The core of a ratchet head carries the drive square; a toothed ring turns round it and a sliding pawl locks the two. Heights run from the ring's middle, positive away from the socket.

- Drive: ISO 1174-1, size 6.3, at most 7.5 mm long.
- Ring: bore 15.8 mm, chamfered 0.5 mm at the lower recess; this recess 20.8 mm across, floor at -4.2, face at -5.5.
- Pawl: back 2.43 mm off the axis, from -3.47 to 3.6, its lower edge chamfered 0.5 mm; pushes with 10.4 kN.
- Selector lug: 2 mm, on 6.6 mm radius, tip at 1.7; stops 50 degrees either side of opposite the pawl.
- Detent, opposite the pawl on 3.5 mm radius: 2.5 mm ball, spring 2.4 mm across from 2.5 to -4.
- Screw: M3, shoulder seat at 3.6, tip at -1.4.
- Socket catch, 4 mm from the shoulder: sleeve 3.78 by 2.1 mm, spring 2.6 by 3.45 mm.
- 62 N m proof. Greased. 8,000 yearly.

The square's size is fixed, so only the steel can help it: fully plastic at 62 N m it carries 62,000 / (6.3³ / 3) = 744 MPa in shear. I take 42CrMo4 hardened right through to 48 HRC, for about 837 MPa. The catch's hole weakens it further, which a test must clear.

Cold forming makes square and flange without cutting their metal away. Turning and milling do the rest before hardening; then it is blackened.

The flange is 20.6 mm across and 1.5 mm thick, and bears in the ring's recess. A flat 2.4 mm off the axis backs the pawl and leaves 0.9 mm beside the M3 thread.

Opposite the flat, a curved track 3 mm wide and 2.4 mm deep stops the lug with its ends. The detent's 2.6 mm hole lies between track and thread. The catch's hole is 5.3 mm deep in the 6.3 mm square, stepped at 2.1 mm to seat the sleeve.

The part in FreeCAD (millimetres):

```python
"""Core."""

import FreeCAD as App
import Part
from FreeCAD import Vector
from math import acos, cos, degrees, radians, sin, sqrt

FIT = 0.1
RING_H = 11
RECESS_D = 20.8
RECESS_DEPTH = 1.3
TIP_R = 7.9
PLAY = 0.2
END_PLAY = 0.1
FLANGE_T, NECK_H, CORE_NECK_D = 1.5, 1, 10
CORE_TOP, FLAT_X, FLAT_R, PAWL_FLOOR = 3.6, 2.4, 0.5, -3.5
TRACK_R, TRACK_W, TRACK_FLOOR = 6.8, 3, 1.2  # the curved slot whose ends stop the selector's lug
SQUARE, SQUARE_L, SQUARE_CORNERS, SQUARE_CHAMFER, SQUARE_ROOT = 6.3, 7.5, 8.3, 0.8, 0.2  # ISO 1174-1 drive square 6.3
SOCKET_BALL_AT = 4
SOCKET_HOLE, SOCKET_STEP, SOCKET_SEAT_D, SOCKET_SEAT_DEPTH = 3.7, 2.1, 2.8, 5.3
DISC_TOP = 6.5
THROW = 50
LUG_R = 6.6
LUG_D = 2
SELECTOR_HOLE = 4.4
SELECTOR_BALL_D = 2.5
DETENT_R = 3.5
DETENT_FLOOR = -4
SELECTOR_SCREW = {"head": 7, "height": 1.3, "socket": 1.5, "shoulder": SELECTOR_HOLE - FIT, "plain": DISC_TOP + END_PLAY - CORE_TOP,
                  "m": 3, "pitch": 0.5, "length": 8}  # its shank
THREAD_DEPTH, RELIEF_D, RELIEF_DEPTH = 6.5, 3.3, 0.8  # in the core; the relief takes the thread's run-out
RECESS_Z = RING_H / 2 - RECESS_DEPTH
DISC_D, DISC_Z = RECESS_D - PLAY, RECESS_Z + END_PLAY
FLANGE_Z = -DISC_Z - FLANGE_T
SQUARE_Z = FLANGE_Z - NECK_H
SQUARE_END = SQUARE_Z - SQUARE_L
SOCKET_BALL_Z = SQUARE_Z - SOCKET_BALL_AT
JOURNAL_R = TIP_R - FIT / 2
TRACK_END = THROW - degrees(acos((LUG_R**2 + TRACK_R**2 - (TRACK_W - LUG_D) ** 2 / 4) / (2 * LUG_R * TRACK_R)))
DETENT_HOLE = SELECTOR_BALL_D + FIT
CORE_SECTION = [
    (CORE_TOP, 0), (CORE_TOP, JOURNAL_R, 0.3), (-DISC_Z, JOURNAL_R, FLAT_R), (-DISC_Z, DISC_D / 2), (FLANGE_Z, DISC_D / 2, 0.4),
    (FLANGE_Z, CORE_NECK_D / 2 + NECK_H / 2), (SQUARE_Z, CORE_NECK_D / 2), (SQUARE_Z, SQUARE_CORNERS / 2),
    (SQUARE_END + SQUARE_CHAMFER, SQUARE_CORNERS / 2), (SQUARE_END, SQUARE / 2 - 0.2), (SQUARE_END, 0)]


def outline(corners):
    """A closed outline; a third number rounds its corner."""
    points = [Vector(corner[1], 0, corner[0]) for corner in corners]
    edges = []
    last = points[-1]
    for i, corner in enumerate(corners):
        point = points[i]
        if len(corner) == 3:  # a right angle
            before = (points[i - 1] - point).normalize() * corner[2]
            after = (points[i + 1] - point).normalize() * corner[2]
            middle = point + (before + after) * (1 - sqrt(0.5))
            edges.append(Part.LineSegment(last, point + before).toShape())
            edges.append(Part.Arc(point + before, middle, point + after).toShape())
            last = point + after
        else:
            edges.append(Part.LineSegment(last, point).toShape())
            last = point
    return Part.Wire(edges)


def turned(section):
    """The solid of revolution of a half section."""
    return Part.Face(outline(section)).revolve(Vector(0, 0, 0), Vector(0, 0, 1), 360)


def rounded_box(length, width, height, corner, radius):
    """A box with its edges along Y rounded."""
    box = Part.makeBox(length, width, height, corner)
    edges = [edge for edge in box.Edges if abs(edge.tangentAt(edge.FirstParameter).y) > 0.9]
    return box.makeFillet(radius, edges)


track_c, track_s = cos(radians(TRACK_END)), sin(radians(TRACK_END))
track_in, track_out = TRACK_R - TRACK_W / 2, TRACK_R + TRACK_W / 2
tip_x = -TRACK_R * track_c + TRACK_W / 2 * track_s
tip_y = TRACK_R * track_s + TRACK_W / 2 * track_c
out_start = Vector(-track_out * track_c, track_out * track_s, TRACK_FLOOR)
out_end = Vector(-track_out * track_c, -track_out * track_s, TRACK_FLOOR)
in_start = Vector(-track_in * track_c, -track_in * track_s, TRACK_FLOOR)
in_end = Vector(-track_in * track_c, track_in * track_s, TRACK_FLOOR)
track_wire = Part.Wire([
    Part.Arc(out_start, Vector(-track_out, 0, TRACK_FLOOR), out_end).toShape(),
    Part.Arc(out_end, Vector(tip_x, -tip_y, TRACK_FLOOR), in_start).toShape(),
    Part.Arc(in_start, Vector(-track_in, 0, TRACK_FLOOR), in_end).toShape(),
    Part.Arc(in_end, Vector(tip_x, tip_y, TRACK_FLOOR), out_start).toShape(),
])
track = Part.Face(track_wire).extrude(Vector(0, 0, CORE_TOP))
track = track.makeFillet(FLAT_R, [edge for edge in track.Edges if edge.CenterOfMass.z < TRACK_FLOOR + 0.01])

core = turned(CORE_SECTION)
square_side = rounded_box(SQUARE, 2 * SQUARE, 2 * SQUARE_L, Vector(SQUARE / 2, -SQUARE, SQUARE_Z - 2 * SQUARE_L), SQUARE_ROOT)
for side in range(0, 360, 90):
    core = core.cut(square_side.rotated(Vector(0, 0, 0), Vector(0, 0, 1), side))
flat = rounded_box(2 * TIP_R, 2 * TIP_R, RING_H, Vector(FLAT_X, -TIP_R, PAWL_FLOOR), FLAT_R)
core = core.cut(flat).cut(track)

down = Vector(0, 0, -1)
top = Vector(0, 0, CORE_TOP)
core = core.cut(Part.makeCylinder(DETENT_HOLE / 2, CORE_TOP - DETENT_FLOOR, Vector(-DETENT_R, 0, CORE_TOP), down))
core = core.cut(Part.makeCylinder(SELECTOR_SCREW["m"] / 2, THREAD_DEPTH, top, down))
core = core.cut(Part.makeCylinder(RELIEF_D / 2, RELIEF_DEPTH, top, down))

inward = Vector(-1, 0, 0)
socket_ball = Vector(SQUARE / 2, 0, SOCKET_BALL_Z)
core = core.cut(Part.makeCylinder(SOCKET_SEAT_D / 2, SOCKET_SEAT_DEPTH, socket_ball, inward))
core = core.cut(Part.makeCylinder(SOCKET_HOLE / 2, SOCKET_STEP, socket_ball, inward))

result = core.removeSplitter()
Part.show(result)
```
